One of two fingers of a robot's gripper hangs on two pairs of swinging links, which keep it upright while it moves in and out. Taking the inner 5 mm pin as origin, with x outward and y up, the outer pin is at (30, 18), the links' inner faces are 12.4 mm apart, and a flat jaw plate lies with its back at x = -13, with M3 threads at y = -79 and -93. The jaw presses with up to 145 N, centred at y = -86, objects may be wet and gritty, and the gripper's two fingers are the year's need.

The finger is a flat profile, so it is milled from 12 mm plate, which leaves 0.2 mm to the links on each side. Both pin holes are reamed to 5.05 mm in the same set-up, because their spacing keeps the jaw parallel.

From the pins a bar runs down at x = 8.5 to 20.5, then cranks inward to the jaw's plane and ends at y = -100. The bar is 12 × 12 mm. At its top, 72 mm above the jaw's middle, 145 N bends it with 145 × 72 / 288 = 36 MPa, so 6061-T6 is ample.

The jaw's screws come from the back, out of the way of the grip. Their heads sink in 6.5 mm counterbores to x = 2.5, which leaves 15.5 mm of metal under them, so an M3 × 20 reaches the jaw's thread. Two low ribs stand 2.5 mm out of the back.

The model, in build123d:

```python
"""Finger."""

import math
from functools import cache
from build123d import *

CLEAR = {2.5: 2.9, 3: 3.4, 4: 4.5, 5: 5.5, 6: 6.6, 8: 9, 10: 11}  # clearance holes, ISO 273
SINK = {2.5: (5, 2), 3: (6.5, 3.5), 4: (8, 4.5), 5: (10, 5.5), 6: (11, 6.5)}  # counterbores for ISO 4762: diameter, depth
PALM_T = 12
INNER_PIVOT, OUTER_PIVOT = (21, -71), (51, -53)
CRANK_R = 7
PIVOT = 5
PIVOT_PLAY = 0.05
FINGER_BAR, FINGER_KNEE, FINGER_TIP = (8.5, 20.5), -57, (-13, -71, -100)  # from the finger's inner pivot
KNUCKLES, KNUCKLE_R, KNUCKLE_H = (-51, -68), 6, 2.5  # two ribs on its back
JAW_SCREWS = (-79, -93)
JAW_SCREW_SEAT = 2.5
DOWN = (Align.CENTER, Align.CENTER, Align.MAX)


def sin(degrees):
    return math.sin(math.radians(degrees))


def cos(degrees):
    return math.cos(math.radians(degrees))


FINGER_SPAN = (OUTER_PIVOT[0] - INNER_PIVOT[0], OUTER_PIVOT[1] - INNER_PIVOT[1])


def ring(diameter, count, start=0, z=0):
    return [Pos(diameter / 2 * cos(start + 360 * k / count), diameter / 2 * sin(start + 360 * k / count), z) for k in range(count)]


def facing(origin, normal, x_dir=None):
    """The place on a face at origin, with its z along the face's normal."""
    return Plane(origin=origin, x_dir=x_dir, z_dir=normal).location


def drilled(spots, d, depth):
    with Locations(list(spots)):
        Cylinder(d / 2, depth, align=DOWN, mode=Mode.SUBTRACT)


def inside_corners(sketch):
    face = sketch.faces()[0]
    return [v for v in face.vertices() if sum(face.is_inside(Vector(v) + p.position) for p in ring(0.4, 36, 3)) > 19]


@cache
def make_finger():
    """The origin is its inner pivot; x outward, y up."""
    (inside, outside), (tip, tip_top, tip_end) = FINGER_BAR, FINGER_TIP
    span, slope = math.hypot(*FINGER_SPAN), math.degrees(math.atan2(FINGER_SPAN[1], FINGER_SPAN[0]))
    with BuildPart() as finger:
        with BuildSketch() as flat:
            with Locations(Rot(Z=slope) * Pos(span / 2, 0)):
                SlotCenterToCenter(span, 2 * CRANK_R)
            Polygon((0, 0), (0, -CRANK_R), (inside, -14), (inside, FINGER_KNEE), (tip, tip_top), (tip, tip_end), (3, tip_end), (outside, tip_top - 2), (outside, 0), FINGER_SPAN, align=None)
            fillet([v for v in flat.vertices() if v.Y < -10 and v.X > tip], 6)
            with Locations([(outside + KNUCKLE_H - KNUCKLE_R, y) for y in KNUCKLES]):
                Circle(KNUCKLE_R)
            fillet(inside_corners(flat.sketch_local), 5)
        extrude(amount=PALM_T / 2, both=True)
        drilled([Pos(0, 0, PALM_T / 2), Pos(*FINGER_SPAN, PALM_T / 2)], PIVOT + PIVOT_PLAY, PALM_T)
        back = [facing((outside, y, 0), (1, 0, 0)) for y in JAW_SCREWS]
        drilled(back, CLEAR[3], outside - tip)
        drilled(back, SINK[3][0], outside - JAW_SCREW_SEAT)
    return finger.part


result = make_finger()
```
